A diffusion pump blows its gas sideways into a horizontal duct. We need the piece that narrows the duct between the pump's side stub and the pipe to the backing pump.

Requirements:
- Stub: 81 mm outside, 77 mm inside.
- Pipe: 50.8 mm outside, 46.8 mm inside, on the same horizontal axis, its end 126 mm from the stub's end.
- Both joints are permanent and must be leak tight.
- Oil condensing anywhere inside must run back to the pump without standing.
- 1 bar outside, vacuum, warm silicone oil and traces of dopant gas inside.
- 400 a year.

A stepped reducer would have level floors, on which oil can stand, so the wall runs straight from one bore to the other. Its lowest line falls 15 mm over the length toward the pump, about 7°.

I spin it from 2 mm 304 sheet. A rolled cone would add a lengthwise seam to keep leak tight, and at 400 a year a spinning former is a small matter. It is spun as a cup, and the bottom is then faced away. This leaves a square end of 50.8 mm outside that matches the pipe.

At the wide end the last 2 mm turn parallel to the axis, so that the edge meets the stub in line. A 20 mm radius blends this lip into the cone. Both ends have the 2 mm wall of their neighbours, which suits a butt weld right through.

The model, in build123d:

```python
"""Foreline cone, drawn upright: the pipe's end is at z = 0, the stub's end at z = 126."""

from build123d import *

WALL = 2
BULGE_BLEND = 20
JET_T = 1
FORE_D = 50.8
CONE_R, CONE_L = 40.5, 126
CONE = [(FORE_D / 2 - WALL, 0), (CONE_R - WALL, CONE_L - 2), (CONE_R - WALL, CONE_L)]


def strip(line, thickness, radius):
    """The section of a sheet that lies to the right of a line with rounded corners."""
    with BuildSketch() as s:
        with BuildLine():
            FilletPolyline(*line, radius=radius)
            offset(amount=thickness, side=Side.RIGHT)
        make_face()
    return s.sketch


def spun(inside, thickness=JET_T, radius=None):
    with BuildPart() as p:
        with BuildSketch(Plane.XZ):
            add(strip(inside, thickness, radius or 3 * thickness))
        revolve()
    return p.part


with BuildPart() as p:
    add(spun(CONE, WALL, BULGE_BLEND))
    split(bisect_by=Plane.XY)

result = p.part
```
